- Does two jobs beside a pool cleaner's body: it keeps the side plate at its distance from the body's end wall, and backs up the lower run of the track when a ridge in the floor pushes it upward.
- Datum: midway between two M4 bolts, which lie 96 mm apart at one height, and midway between the walls that they join.
- Walls: 37.5 mm apart. Round each bolt, both have a spigot 9.4 mm across and 3 mm long.
- Track: toothed polyurethane, 28 mm wide, its middle 2.5 mm outboard of the datum. Its tooth tips pass 17.4 mm below the bolts at up to 0.3 m/s. The eccentric bushings that set its tension can raise it by up to 1.5 mm, and a ridge can lift it 9.4 mm before it meets the body's foot.
- Load: the cleaner weighs 7 N under water and its pumps press it down with about 18 N. Half of that, say 15 N, may come up at mid-span.
- Chlorinated water, grit.
- 3,000 a year.

One moulding can be both distance tubes and the shoe between them, which saves loose parts when the side plate goes on. Polypropylene shrugs off chlorine and lets the wet track slide.

The two tubes are 37.5 mm long and 15.8 mm across at the middle. Their bores open to 9.6 mm at the ends and slip over the spigots, so the bracket can't turn. The shoe is a 3 mm strip, 147 mm long and 28 mm wide, joined to each tube by an upright rib. It lies 2 mm above the tooth tips: near the end of their range the tension bushings raise the track by up to 1.5 mm, and with a gap of 1 mm it would rub on the shoe all the time.

Each end turns up 9 mm on a radius of 40 mm that starts below the bolt. Against a straight shoe with square ends, a ridge that lifts the track ahead of it would drive the 2.5 mm teeth, and the track could jam. The turned-up ends finish 11 mm above the tips, which a ridge can lift by only 9.4 mm, so they lead the teeth under the shoe.

With 15 N in the middle of the 96 mm between ribs, the strip sees 360 / 42 = 9 MPa. At the tip of a turned-up end, 25 mm beyond its rib, the same 15 N gives 375 / 42 = 9 MPa too. That suits work under water, not dragging the whole cleaner over an edge.

The mould parts in the middle plane. Everything drafts 0.6° toward both ends, and a core from each side forms the bores.

The model, in CadQuery:

```python
"""Plate bracket. Spaces the side plate at its lower bolts; its shoe backs the track's lower run.

The origin is the brief's datum; y is up and z runs along the bolts.
"""

import math
import cadquery as cq

WALL = 3
SEAT_DRAFT = 0.6
AXLE_Z = 44
BOLT_Y = 48
BOLT_LOW = 33
SPIGOT_D = 9.4
SLEEVE_LENGTH = 37.5
TRACK_WIDTH = 28
TRACK_PITCH = 10
TRACK_INSIDE = 0.9
TOOTH_HEIGHT = 2.5
ROLLER_TEETH = 20
SHOE_GAP = 2  # the tension bushings raise the track by up to 1.5
RAMP_R, RAMP_RISE = 40, 9  # the shoe's ends lead in a track that a ridge has lifted
SIGNS = (-1, 1)


def tan(degrees):
    return math.tan(math.radians(degrees))


def boss(d, length, z=0, way=1):
    """A drafted round boss, d across at its root."""
    return cq.Solid.makeCone(
        d / 2, d / 2 - length * tan(SEAT_DRAFT), length, cq.Vector(0, 0, z), cq.Vector(0, 0, way)
    )


def pitch_radius(teeth):
    return teeth * TRACK_PITCH / (2 * math.pi)


def shoe_strip(low, width):
    """A drafted strip with its underside at y = low, whose ends turn up from below the bolts."""
    inset = width * tan(SEAT_DRAFT)
    section = [(low, 0), (low + WALL, 0), (low + WALL - inset, width), (low + inset, width)]
    centre = low + RAMP_R
    strip = cq.Workplane("YZ").polyline(section).close().extrude(BOLT_Y, both=True)
    ramp = (
        cq.Workplane("YZ", origin=(BOLT_Y, 0, 0))
        .polyline(section)
        .close()
        .revolve(90, (centre, 0), (centre, 1))
    )

    # the drafted ends lie on radii of the ramps
    turn = math.acos(1 - RAMP_RISE / RAMP_R)
    x, y = BOLT_Y + 2 * RAMP_R * math.sin(turn), centre - 2 * RAMP_R * math.cos(turn)
    ends = (
        cq.Workplane("XY")
        .polyline([(-x, y), (x, y), (BOLT_Y, centre), (-BOLT_Y, centre)])
        .close()
        .extrude(2 * width, taper=SEAT_DRAFT)
    )
    return strip.union(ramp).union(ramp.mirror("YZ")).intersect(ends)


shoe = AXLE_Z - pitch_radius(ROLLER_TEETH) + TRACK_INSIDE + TOOTH_HEIGHT + SHOE_GAP - BOLT_LOW
rib_low, rib_high = shoe + 1.5, -6

bracket = shoe_strip(shoe, TRACK_WIDTH / 2)
for s in SIGNS:
    rib = (
        cq.Workplane("XY", origin=(s * BOLT_Y, (rib_low + rib_high) / 2, 0))
        .rect(WALL, rib_high - rib_low)
        .extrude(TRACK_WIDTH / 2, taper=SEAT_DRAFT)
    )
    sleeve = cq.Workplane(obj=boss(SPIGOT_D + 6.4, SLEEVE_LENGTH / 2)).translate((s * BOLT_Y, 0, 0))
    bracket = bracket.union(rib).union(sleeve)
for s in SIGNS:
    bore = cq.Workplane(obj=boss(SPIGOT_D + 0.2, SLEEVE_LENGTH / 2, SLEEVE_LENGTH / 2, -1))
    bracket = bracket.cut(bore.translate((s * BOLT_Y, 0, 0)))

result = bracket.mirror("XY", union=True)
```
